A small cable reel turns beside a robot's arm. The arm's tube slopes, but the reel's axis must be level, so a part is needed between them.

- Datum: the point where the reel's axis meets the tube's outer face. The face is 50 mm wide and leans 32 degrees from square to that axis. The tube is S355 steel, 3 mm thick.
- The reel's seat is 45.2 mm out from the datum and square to the axis. A spring washer of 24 mm outside diameter bears on it.
- The reel turns on a shoulder screw with an M10 thread, 16 mm long.
- A snagged line may pull 200 N sideways, 23 mm beyond the seat.
- The thin tube must not be drilled.

One per robot, 40 a year, for use outdoors.

The tube may not be drilled, so the part is a stub of S355 round bar that can be welded to it. One end is sawn at 32 degrees to lie flat on the sloping face. The other is square and makes the reel's seat, 45.2 mm out along the axis.

The washer sets the diameter: 25 mm bar supports its full 24 mm. On the slope the end becomes an oval about 29 mm long, well within the tube's 50 mm face if its long way runs along the tube.

Strength doesn't decide anything. The snag gives 200 × 68 = 13.6 N m at the tube, 9 MPa in the bar.

The M10 thread is blind and 18 mm deep for the screw's 16 mm, so the shoulder seats before the thread runs out.

CAD program (build123d, mm):

```python
"""Reel boss."""

import math
from functools import cache
from build123d import *

RIGHT = (1, 0, 0)
AHEAD = (0, 1, 0)
UP = (0, 0, 1)
DOWN = (0, 0, -1)
PITCH = {3: 0.5, 4: 0.7, 5: 0.8, 6: 1, 8: 1.25, 10: 1.5, 12: 1.5, 16: 1.5, 20: 1.5, 22: 1.5, 40: 1.5}  # 12 to 20 and 40: gland threads, EN 60423; 22: panel switches
ARM_W = 40
KNEE = 235
BRACE_X = 207
BRACE_ANGLE = 32
REEL_AT = (182, 405)


def at(origin=(0, 0, 0), z=UP, x=None):
    return Plane(origin, x_dir=x or (AHEAD if abs(tuple(z)[0]) > 0.99 else RIGHT if abs(tuple(z)[0]) < 1e-6 else None), z_dir=z).location


def boss(points, d, length, along=UP, mode=Mode.ADD):
    with Locations(*[at(p, along) for p in points]):
        Cylinder(d / 2, length, align=(Align.CENTER, Align.CENTER, Align.MIN), mode=mode)


def drill(points, d, depth, along=UP):
    boss(points, d, depth, along, Mode.SUBTRACT)


def tap(points, d, depth, along=UP):
    """Blind threads; the tap drill goes three pitches deeper."""
    drill(points, d, depth, along)
    drill(points, d - PITCH[d], depth + 3 * PITCH[d], along)


def brace_x(height):
    return BRACE_X - (height - KNEE - ARM_W / 2) * math.tan(math.radians(BRACE_ANGLE))


BRACE_HALF = ARM_W / 2 / math.cos(math.radians(BRACE_ANGLE))
REEL_BOSS_L = REEL_AT[0] - brace_x(REEL_AT[1]) - BRACE_HALF


def mitre(z, angle, keep):
    split(bisect_by=Plane(Pos(0, 0, z) * Rot(0, -angle, 0)), keep=keep)


@cache
def make_reel_boss():
    with BuildPart() as stub:
        boss([(0, 0, -20)], 25, REEL_BOSS_L + 20)
        mitre(0, -BRACE_ANGLE, Keep.TOP)
        tap([(0, 0, REEL_BOSS_L)], 10, 18, DOWN)
    return stub.part


result = make_reel_boss()
```
